Front-right arm of a quadcopter, also used rear-left: 6,000 a year. Datum: motor axis, +x outward along the arm, +y to its left, mm.

- Motor on top: four M3 screws from below, on 16 to 19 circles; shaft clip 7 in diameter.
- Root clamped between flat plates 6 apart, whose edge is at x = -156. M3 screws at (-165.2, 5.9) and (-163.0, -6.6).
- The aircraft's centre plane passes through (-175.6, 7.7), 55 degrees from +x. A mirror-image arm ends there; sideways knocks must pass between the two before the screws' 0.1 play is used up.
- A side brace lies on top, with M3 screws at (-33.5, -10) and (-41.5, -10).
- A foot, 24 x 10, sticks underneath at (-91, 0).
- Thrust 20 N upward; the arm may bend 4 at the motor.
- At most 35 g; outdoors; low cost.

Stiffness at a modest price leads me to 7075-T6, milled from 6 mm plate and anodised. A solid arm would weigh about 40 g, so I cut three flutes 4.8 mm deep into the underside, which brings it to 30 g.

Bending stays near 2.9 mm (20 N at 156 mm, effective I about 120 mm⁴). The highest stress, about 88 MPa, is at the outer end of the last flute. That flute narrows from 7.6 to 5 mm toward the root. A 25 mm land takes the foot, and a 2 mm web stiffens the shank at the brace lug.

The motor pad has an 8 mm bore and four radial slots covering 16 to 20 mm circles.

At the root a finger ends in a flat face about 10 mm long, 0.025 mm short of the centre plane. It reaches past the middle of the screws both ways, so it meets its partner whichever way the arm turns.

CAD program (CadQuery, mm):

```python
"""Arm. Front right and rear left."""

import math

import cadquery as cq

ARM_T = 6
M3_CLEAR = 3.2
FOOT_L = 24
FOOT_FROM_MOTOR = 91
WHEELBASE, MOTOR_ANGLE, ARM_SWEEP = 387, 40, 35
MOTOR = (WHEELBASE / 2 * math.cos(math.radians(MOTOR_ANGLE)), WHEELBASE / 2 * math.sin(math.radians(MOTOR_ANGLE)), 0)
INNER_POST, OUTER_BOLT = (9.5, 34.5), (18.5, 25.5)


def on_arm(x, y):
    """A point of the frame in the arm's coordinates: origin on the motor axis, +x outward."""
    return (FRONT_RIGHT.inverse * cq.Location((x, y, 0))).toTuple()[0][:2]


def fore_and_aft(half):
    """The corners of a front half, then their images across y = 0."""
    return half + [(x, -y, r) for x, y, r in reversed(half) if y]


FRONT_RIGHT = cq.Location(MOTOR, (0, 0, 1), ARM_SWEEP)
MOTOR_BORE = 8
MOTOR_CIRCLES, MOTOR_SLOT_W = (16, 20), M3_CLEAR  # take the standard FPV motor bases, M3 on circles of 16 and 19 mm
SHANK_ROOT_W, SHANK_TIP_W = 11, 10
LUG_Y, LUG_HOLE_Y, LUG_HOLE_X = -14, -10, (-33.5, -41.5)
FINGER_GAP, FINGER_Y = 0.05, (25, 36.5)
MOTOR_LOBES = [(-15.5, SHANK_TIP_W / 2, 8), (-8, 11, 2.5), (-4.5, 10, 3), (-2.5, 8, 2), (2.5, 8, 2), (4.5, 10, 3), (8, 11, 2)]
TIP_GUARD = [(10, 9.5, 2), (19, 6.5, 38), (27, 0, 1)]
BRACE_LUG = [(-24.5, -SHANK_TIP_W / 2, 2), (-30.5, LUG_Y, 2.5), (-44.5, LUG_Y, 2.5), (-50, -SHANK_TIP_W / 2, 2)]
ARM_HEEL = [(-155.5, -SHANK_ROOT_W / 2, 3), (-160, -10.5, 3), (-165, -10.5, 1.5)]
ARM_FINGER = [(*on_arm(5, 29.5), 2), *[(*on_arm(FINGER_GAP / 2, y), 0.5) for y in FINGER_Y]]
ARM_TOE = [(-166.5, 10.5, 3), (-162.5, 10.5, 3), (-157, SHANK_ROOT_W / 2, 3)]
ARM_OUTLINE = fore_and_aft(MOTOR_LOBES + TIP_GUARD) + BRACE_LUG + ARM_HEEL + ARM_FINGER + ARM_TOE
TIP_WINDOW = fore_and_aft([(9.5, 0, 1.5), (13, 3.5, 1.5), (19.5, 1.5, 1.4)])
LUG_HOLES = [(x, LUG_HOLE_Y) for x in LUG_HOLE_X]
FLUTE_W, FLUTE_ROOT_W, FLUTE_DEPTH, FLUTE_R = 7.6, 5, 4.8, 2.2
FLUTE_START, FLUTE_END, WEB_X, WEB_T, LAND_L = -7, -148, sum(LUG_HOLE_X) / 2, 2, FOOT_L + 1
FLUTES = [fore_and_aft([(outer, FLUTE_W / 2, FLUTE_R), (inner, width / 2, FLUTE_R)]) for outer, inner, width in (
    (FLUTE_START, WEB_X + WEB_T / 2, FLUTE_W),
    (WEB_X - WEB_T / 2, LAND_L / 2 - FOOT_FROM_MOTOR, FLUTE_W),
    (-LAND_L / 2 - FOOT_FROM_MOTOR, FLUTE_END, FLUTE_ROOT_W))]


def outline(corners):
    """The closed outline through a table of corners, each rounded to its radius."""
    points = [cq.Vector(x, y, 0) for x, y, _ in corners]
    sketch = cq.Workplane("XY")
    for i, corner in enumerate(points):
        radius = corners[i][2]
        back = (points[i - 1] - corner).normalized()
        ahead = (points[(i + 1) % len(points)] - corner).normalized()
        half_angle = back.getAngle(ahead) / 2
        setback = radius / math.tan(half_angle)
        start, end = corner + back * setback, corner + ahead * setback
        middle = corner + (back + ahead).normalized() * (radius / math.sin(half_angle) - radius)
        sketch = sketch.lineTo(start.x, start.y) if i else sketch.moveTo(start.x, start.y)
        sketch = sketch.threePointArc((middle.x, middle.y), (end.x, end.y))
    return sketch.close()


inner, outer = MOTOR_CIRCLES
arm = (
    outline(ARM_OUTLINE)
    .extrude(ARM_T)
    .cut(outline(TIP_WINDOW).extrude(ARM_T))
)
motor_slots = (
    cq.Workplane("XY")
    .polarArray((inner + outer) / 4, 45, 360, 4)
    .slot2D((outer - inner) / 2 + MOTOR_SLOT_W, MOTOR_SLOT_W)
    .extrude(ARM_T)
)
motor_bore = cq.Workplane("XY").circle(MOTOR_BORE / 2).extrude(ARM_T)
screw_holes = (
    cq.Workplane("XY")
    .pushPoints([on_arm(*INNER_POST), on_arm(*OUTER_BOLT), *LUG_HOLES])
    .circle(M3_CLEAR / 2)
    .extrude(ARM_T)
)
arm = arm.cut(motor_slots).cut(motor_bore).cut(screw_holes)
for flute in FLUTES:
    arm = arm.cut(outline(flute).extrude(FLUTE_DEPTH))

result = arm
```
